Please design the short strut between a gripper's crosshead and its jaw. When the gripper locks, this strut holds the whole grip.

Each end works on a hardened 4.008 mm pin, fixed in a fork 7 mm wide whose floor is 4 mm from the pin's centre. In the locked position the pins must stand 11.00 mm apart under thrust, short by no more than 0.02 mm, because the jaw magnifies any loss 7.8 times at the fingertip. Thrust is 1,092 N. The strut swings 94° each cycle, for a million cycles, greased but open to workshop dust. Yearly need: 1,200.

Thrust, wear and an exact length are the whole task. The link is milled from O1 tool steel, hardened to 56 HRC, and ground in both eyes last, so that hardening cannot shift them.

The eyes are 4.05 mm, which gives the pins 0.042 mm of play. Under thrust the pins press toward each other and use up that play. With eyes 11.00 mm apart the loss would be 0.042 mm, or 0.33 mm at the fingertip. Placed 11.03 mm apart, they lose only 0.012.

Ends of 3.5 mm radius turn freely before the 4 mm deep fork floors. At 6.8 mm thick, the link has 0.1 mm a side in the fork, and its eyes, which bear on 6.2 mm between their chamfers, see 1,092 / (4 × 6.2) = 44 MPa.

CAD program (FreeCAD, mm):

```python
"""Toggle link."""

import FreeCAD as App
import Part
from FreeCAD import Vector

EDGE = 0.3  # broken edges and lead-ins
EYE_R = 3.5
LINK_L, LINK_T = 11, 6.8
LINK_EYE = 4.05  # 0.042 of play
EYE_SPAN = LINK_L + 0.03  # the eyes lie further apart than the pins, so their play shortens the strut by only 0.012

x, z = LINK_L / 2, LINK_T / 2
outline = Part.Wire([
    Part.LineSegment(Vector(-x, -EYE_R, -z), Vector(x, -EYE_R, -z)).toShape(),
    Part.Arc(Vector(x, -EYE_R, -z), Vector(x + EYE_R, 0, -z), Vector(x, EYE_R, -z)).toShape(),
    Part.LineSegment(Vector(x, EYE_R, -z), Vector(-x, EYE_R, -z)).toShape(),
    Part.Arc(Vector(-x, EYE_R, -z), Vector(-x - EYE_R, 0, -z), Vector(-x, -EYE_R, -z)).toShape(),
])
link = Part.Face(outline).extrude(Vector(0, 0, LINK_T))

for eye_x in (-EYE_SPAN / 2, EYE_SPAN / 2):
    link = link.cut(Part.makeCylinder(LINK_EYE / 2, LINK_T + 2, Vector(eye_x, 0, -z - 1)))

# all edges of the top and bottom faces
rims = [e for e in link.Edges if abs(abs(e.CenterOfMass.z) - z) < 1e-4]
link = link.makeChamfer(EDGE, rims)

result = link
Part.show(result)
```
